This is the half of a small gearbox housing that faces away from the wheel, 80,000 a year, with its datum on the output axis in the parting plane, x to the nose and z toward the wheel. It takes half of a motor can (20.1 mm round, 15.1 over flats, axis along x, front at x −27.5 with a boss 6.1 mm round and 1.6 mm long); a 5.4 mm output shaft loaded with 29 N; three 1.5 x 16 mm steel pins from z −7 at (−14.9, 0), (−8.2, 3.9) and (−7.8, −3.9), whose gears, 6.7, 6.1 and 5.6 mm in radius, start at z −4.5, −1.3 and 1.5; and 80 N of inward thrust from a 13.6 mm output gear at z 4.2. Clamp screws (M3) pass at (−20.5, ±8.75), 1.7 mm tapping screws from the other half end at (−24.8, ±8.2), a bracket lies on the face at z −8.6, either long side may rest on a deck 11.5 mm from the axis, and an elastic strap with 6 mm wide eyes holds the motor from behind.

Thrust is the hard part, since the output gear sits well above the floor. A tube, 9 mm outside and 6.3 mm inside, rises round the shaft to z 4.1, just under the gear, and three ribs lead the load into the walls. Above z −2 the tube is open on the side where the stepped gears pass.

ABS, moulded in a two-plate tool, gives walls of 1.2 mm, but 0.95 mm over the can's flats, with 0.6 degrees of draft. Walls and bosses meet the floor in 0.6 mm radii.

The pins press 0.02 mm tight into blind holes. Two of their bosses go on as half tubes, open toward neighbouring wheels that would otherwise hit them. The shaft runs in a 2 mm long plain bore with 0.1 mm of play. Blocks round the M3 holes take the clamping, and the side walls thicken toward them. Two pegs of 1.6 mm keep the halves from turning. The strap's hook has a window beneath its lip, so no slide is needed. A holed lug stands on the nose.

The part in CadQuery (millimetres):

```python
"""Inner case."""

import math
import cadquery as cq

BOX_H, NOSE, BOX_BACK = 23, 11.3, 26.8
INNER_T, OUTER_T = 8.6, 10.2  # depths of the two halves
NOSE_R, BOX_EDGE_R = 5, 0.8
WALL, DRAFT = 1.2, 0.6
FOOT_R, CORNER_R = WALL / 2, 0.8  # inside the case: at the foot of walls, ribs and bosses, and in the upright corners
SLEEVE_D, SLEEVE_END = 22.6, 38.3
MOUNT_X, MOUNT_PITCH = -20.5, 17.5  # TT gearmotor pattern, for M3
MOUNT_HOLE = 3.1
BLOCK_R = 2.7  # round each mounting hole
HAUNCH_END = -8.5  # the side walls thicken from here to those blocks, where a blow on the wheel bends them most
LUG_L, LUG_W, LUG_T, LUG_HOLE = 5, 5, 3, 2
HOOK_X, HOOK_L, HOOK_W, HOOK_LIP, HOOK_T, HOOK_R = -31.5, 2, 5, 1.2, 1, 0.4
CASE_SCREW_AT = (-24.8, 8.2)
CASE_SCREW_EXIT = 2
CASE_SCREW_PILOT = 1.4
DOWEL_AT, DOWEL_D = (8.4, 8.6), 1.6  # pegs that enter holes in the other half
DOWEL_H, DOWEL_BOSS = 2, 3.6
JOURNAL_L = 2
CRADLE_D, CRADLE_BORE, CRADLE_OPEN = 9, 6.3, -2  # tube that takes the output gear's thrust, and from where it goes on as a half
CRADLE_RIB_T, CRADLE_REACH = 1.2, 9.2  # ribs lead that thrust into the walls, and fall to the parting at this radius
RUN_PLAY = 0.1
END_PLAY = 0.1
SEAT_PLAY, CAN_PLAY = 0.1, 0.2  # round the motor's boss, and round the can
PIN_PRESS = 0.02
LEAD_IN, PIN_LEAD_IN = 0.3, 0.2
MODULE = 0.5
Z_CROWN_PINION, Z_FIRST = 8, 23
Z_FIRST_PINION, Z_SECOND = 10, 21
Z_SECOND_PINION, Z_OUTPUT = 9, 26
CROWN_X, FIRST_ANGLE = -14.9, 30  # the crown's pin, whose pinion clears the end of the motor's shaft, and the way from it to the next
CROWN_LEVELS = (-4.5, -2.9, 1.0)  # underside, top of the wheel, top of the pinion
FIRST_LEVELS = (-1.3, 0.7, 3.7)
SECOND_LEVELS = (1.5, 3.5, 7.4)
OUTPUT_LEVELS = (4.2, 7.3, 8.1)  # underside, top of the wheel, top of the hub
PIN_D = 1.5
PIN_FOOT = -7
PIN_BOSS, PIN_SEAT_TOP = 3.6, -4.9  # the inner bosses go on as half tubes past the crown gear
SHAFT_D = 5.4
SHAFT_OUT = 9
MOTOR_X = -27.5  # its front, in the gearbox
CAN_D = 20.1
CAN_FLATS = 15.1
CAN_BOSS_D, CAN_BOSS_H = 6.1, 1.6
STRAP_T = 0.9


def polar(radius, angle):
    return cq.Vector(radius * math.cos(math.radians(angle)), radius * math.sin(math.radians(angle)), 0)


def bearing_of(way):
    return math.degrees(math.atan2(way.y, way.x))


def slope(angle):
    return math.tan(math.radians(angle))


def paired(*points):
    return [(x, sy * y) for x, y in points for sy in (1, -1)]


def second_centre():
    """The second gear's pin lies at its centre distances from the first gear and from the output."""
    to_first, to_output = MODULE * (Z_FIRST_PINION + Z_SECOND) / 2, MODULE * (Z_SECOND_PINION + Z_OUTPUT) / 2
    turn = math.acos((to_output**2 + FIRST_AT.Length**2 - to_first**2) / (2 * to_output * FIRST_AT.Length))
    return polar(to_output, bearing_of(FIRST_AT) + math.degrees(turn))


CROWN_AT = cq.Vector(CROWN_X, 0, 0)
FIRST_AT = CROWN_AT + polar(MODULE * (Z_CROWN_PINION + Z_FIRST) / 2, FIRST_ANGLE)
SECOND_AT = second_centre()
GEAR_PINS = [(CROWN_AT, CROWN_LEVELS[0]),  # each pin, and where its inner boss ends
             *[(at, levels[0] - END_PLAY) for at, levels in ((FIRST_AT, FIRST_LEVELS), (SECOND_AT, SECOND_LEVELS))]]
MOUNT_HOLES = paired((MOUNT_X, MOUNT_PITCH / 2))
CASE_SCREWS = paired(CASE_SCREW_AT)


def shank_d(from_tip):
    """The output shaft has its nominal size where it leaves the case."""
    return SHAFT_D - 2 * slope(DRAFT) * (SHAFT_OUT - from_tip)


def drafted(outline, height, draft=DRAFT):
    """An outline extruded along z; it narrows on the way, or widens if the draft is negative."""
    near = outline.val()
    far = near.offset2D(-abs(height) * slope(draft), "intersection")[0].translate(cq.Vector(0, 0, height))
    return cq.Workplane(obj=cq.Solid.makeLoft([near, far]))


def cones(points, low, low_r, high, high_r):
    """An upright cone at each point, given by its radii at two levels."""
    cone = cq.Solid.makeCone(low_r, high_r, high - low, cq.Vector(0, 0, low))
    return cq.Workplane().pushPoints(points).eachpoint(lambda loc: cone.moved(loc))


def gear_room(height, draft):
    """The inside of the case from the parting, between its corner blocks; the thrust tube and its ribs divide it."""
    side, lean = BOX_H / 2 - WALL, slope(DRAFT) * (INNER_T - WALL)
    tube, rib = CRADLE_D / 2 - lean, CRADLE_RIB_T / 2 - lean
    rib_back, rib_front = CRADLE_RIB_T - rib, CRADLE_RIB_T + rib
    mount_y, block_side = MOUNT_PITCH / 2, MOUNT_PITCH / 2 - BLOCK_R
    dowel_r = DOWEL_BOSS / 2
    diagonal = math.sqrt(0.5)
    back = (
        cq.Workplane()
        .moveTo(rib_back, math.sqrt(tube**2 - rib_back**2))
        .lineTo(rib_back, side)
        .lineTo(HAUNCH_END, side)
        .lineTo(MOUNT_X + BLOCK_R, mount_y)
        .threePointArc((MOUNT_X + BLOCK_R * diagonal, mount_y - BLOCK_R * diagonal), (MOUNT_X, block_side))
        .lineTo(WALL - BOX_BACK, block_side)
        .lineTo(WALL - BOX_BACK, -block_side)
        .lineTo(MOUNT_X, -block_side)
        .tangentArcPoint((BLOCK_R, -BLOCK_R))
        .lineTo(HAUNCH_END, -side)
        .lineTo(rib_back, -side)
        .lineTo(rib_back, -math.sqrt(tube**2 - rib_back**2))
        .threePointArc((-tube, 0), (rib_back, math.sqrt(tube**2 - rib_back**2)))
        .close()
    )
    front = (
        cq.Workplane()
        .moveTo(math.sqrt(tube**2 - rib**2), rib)
        .lineTo(NOSE - WALL, rib)
        .lineTo(NOSE - WALL, DOWEL_AT[1] - dowel_r)
        .lineTo(DOWEL_AT[0], DOWEL_AT[1] - dowel_r)
        .tangentArcPoint((-dowel_r, dowel_r))
        .lineTo(DOWEL_AT[0] - dowel_r, side)
        .lineTo(rib_front, side)
        .lineTo(rib_front, math.sqrt(tube**2 - rib_front**2))
        .threePointArc((tube * diagonal, tube * diagonal), (math.sqrt(tube**2 - rib**2), rib))
        .close()
    )
    # in and out again, which rounds every corner
    back = drafted(back.offset2D(-CORNER_R).offset2D(CORNER_R), height, draft)
    front = drafted(front.offset2D(-CORNER_R).offset2D(CORNER_R), height, draft)
    return back.union(front).union(front.mirror("XZ"))


def motor_trough(diameter, flats, x0, x1):
    """Half of a flatted barrel along x, with drafted ends, below the parting."""
    depth = flats / 2
    lean = slope(DRAFT) * depth
    barrel = cq.Workplane("YZ", origin=(x0, 0, 0)).circle(diameter / 2).extrude(x1 - x0)
    return (
        cq.Workplane("XZ")
        .polyline([(x0, 0), (x1, 0), (x1 - lean, -depth), (x0 + lean, -depth)])
        .close()
        .extrude(diameter, both=True)
        .intersect(barrel)
    )


def thrust_cradle():
    """What stands above the parting of the ribbed tube under the output gear."""
    top = OUTPUT_LEVELS[0] - END_PLAY
    # the ribs fall from the tube's top to the parting
    return cones([(0, 0)], 0, CRADLE_REACH, top, CRADLE_D / 2).cut(gear_room(top, -DRAFT))


floor = WALL - INNER_T
hook_under, bore = INNER_T + STRAP_T + 0.2, (shank_d(SHAFT_OUT + JOURNAL_L) + RUN_PLAY) / 2

box_outline = (
    cq.Workplane()
    .moveTo(-BOX_BACK, -BOX_H / 2)
    .lineTo(NOSE - NOSE_R, -BOX_H / 2)
    .tangentArcPoint((NOSE_R, NOSE_R))
    .lineTo(NOSE, BOX_H / 2 - NOSE_R)
    .tangentArcPoint((-NOSE_R, NOSE_R))
    .lineTo(-BOX_BACK, BOX_H / 2)
    .close()
)
case = drafted(box_outline, -INNER_T).faces("<Z").edges("not <X").fillet(BOX_EDGE_R)
case = case.union(motor_trough(SLEEVE_D, 2 * INNER_T, -SLEEVE_END, -BOX_BACK + WALL))
case = case.cut(gear_room(floor, DRAFT))

# the room for the 130 can, whose rounded shoulder clears the radius at the seat's end
motor_seat = (
    motor_trough(CAN_D + CAN_PLAY, CAN_FLATS + CAN_PLAY, -SLEEVE_END - 1, MOTOR_X)
    .faces(">X")
    .edges("not >Z")
    .fillet(FOOT_R)
)
case = case.cut(motor_seat)
case = case.cut(
    cq.Workplane("YZ", origin=(MOTOR_X, 0, 0)).circle((CAN_BOSS_D + SEAT_PLAY) / 2).extrude(CAN_BOSS_H + 0.5, both=True)
)

# nose lug
lug = (
    cq.Workplane(origin=(NOSE - 0.5, 0, -LUG_T / 2))
    .box(LUG_L + 0.5, LUG_W, LUG_T / 2, centered=(False, True, False))
    .edges("|Z and >X")
    .fillet(0.6)
    .moveTo(LUG_L / 2 + 0.5, 0)
    .circle(LUG_HOLE / 2)
    .cutThruAll()
)
case = case.union(lug)

# hook for the strap
hook = [(-HOOK_L, INNER_T), (0, INNER_T), (0, hook_under), (HOOK_LIP, hook_under), (HOOK_LIP, hook_under + HOOK_T), (-HOOK_L + 0.8, hook_under + HOOK_T), (-HOOK_L, hook_under)]
case = case.union(
    cq.Workplane("XZ")
    .polyline([(HOOK_X + x, -z) for x, z in hook])
    .close()
    .extrude(HOOK_W / 2, both=True)
    .edges("|Y and <Z")
    .fillet(HOOK_R)
)
# window for the steel that forms its lip
case = case.cut(
    cq.Workplane(origin=(HOOK_X, 0, -INNER_T)).box(HOOK_LIP, HOOK_W, INNER_T, centered=(False, True, False))
)

for at, end in GEAR_PINS:  # each pin's boss ends at its gear
    case = case.union(cones([at], floor, PIN_BOSS / 2 + slope(DRAFT) * (end - floor), end, PIN_BOSS / 2))
case = case.faces("|Z").filter(lambda f: abs(f.Center().z - floor) < 0.01).edges().fillet(FOOT_R)

# greased plain bearing of the output shaft, which slides at 0.06 m/s; the bore follows the shaft's draft
journal_top = JOURNAL_L - INNER_T
case = case.cut(cones([(0, 0)], -INNER_T, (SHAFT_D + RUN_PLAY) / 2, journal_top, bore))
case = case.cut(cones([(0, 0)], journal_top - LEAD_IN - 0.1, bore - 0.1, journal_top, bore + LEAD_IN))
case = case.cut(cones(MOUNT_HOLES, -INNER_T, MOUNT_HOLE / 2 + slope(DRAFT) * INNER_T, 0, MOUNT_HOLE / 2))
case = case.cut(cones(MOUNT_HOLES, -INNER_T, MOUNT_HOLE / 2 + LEAD_IN, LEAD_IN - INNER_T, MOUNT_HOLE / 2))

seat = (PIN_D - PIN_PRESS) / 2
mouth_r = PIN_D / 2 + PIN_LEAD_IN
for at, passed in ((FIRST_AT, CROWN_AT), (SECOND_AT, (CROWN_AT + FIRST_AT) * 0.5)):  # these two bosses are open toward the wheels that pass them
    half_w = (PIN_BOSS + 1) / 2
    opening = (
        cq.Workplane(cq.Plane(origin=(at.x, at.y, PIN_SEAT_TOP), xDir=passed - at, normal=(0, 0, 1)))
        .moveTo(0, -mouth_r)
        .lineTo(0, -half_w)
        .lineTo(PIN_BOSS, -half_w)
        .lineTo(PIN_BOSS, half_w)
        .lineTo(0, half_w)
        .lineTo(0, mouth_r)
        .threePointArc((-mouth_r, 0), (0, -mouth_r))
        .close()
    )
    case = case.cut(drafted(opening, SECOND_LEVELS[0] - PIN_SEAT_TOP, -DRAFT))
for (at, _), mouth in zip(GEAR_PINS, (CROWN_LEVELS[0], PIN_SEAT_TOP, PIN_SEAT_TOP)):  # each pin is pressed home in a blind hole
    case = case.cut(cq.Workplane(origin=(at.x, at.y, PIN_FOOT)).circle(seat).extrude(mouth - PIN_FOOT))
    case = case.cut(cones([at], mouth - PIN_LEAD_IN, seat, mouth, mouth_r))

case = case.union(thrust_cradle())
# the tube's bore
bore_l = INNER_T + OUTER_T
case = case.cut(
    cones([(0, 0)], journal_top, CRADLE_BORE / 2, journal_top + bore_l, CRADLE_BORE / 2 + slope(DRAFT) * bore_l)
)
# it is open at the top toward the stepped gears
open_l = CRADLE_D / 2 + 0.5
cradle_opening = cq.Workplane(origin=(-open_l / 2, 0, CRADLE_OPEN)).rect(open_l, CRADLE_D + 2 * CORNER_R)
case = case.cut(drafted(cradle_opening, OUTER_T, -DRAFT))

dowel = (
    cones([(0, 0)], 0, DOWEL_D / 2, DOWEL_H, DOWEL_D / 2 - slope(DRAFT) * DOWEL_H)
    .faces(">Z")
    .edges()
    .chamfer(PIN_LEAD_IN)
)
for x, y in paired(DOWEL_AT):
    case = case.union(dowel.translate((x, y, 0)))

case = case.cut(cones(CASE_SCREWS, -INNER_T, CASE_SCREW_PILOT / 2 - slope(DRAFT) * INNER_T, 0, CASE_SCREW_PILOT / 2))
case = case.cut(
    cq.Workplane(origin=(0, 0, -INNER_T)).pushPoints(CASE_SCREWS).circle(CASE_SCREW_EXIT / 2).extrude(CASE_SCREW_EXIT)
)

result = case
```
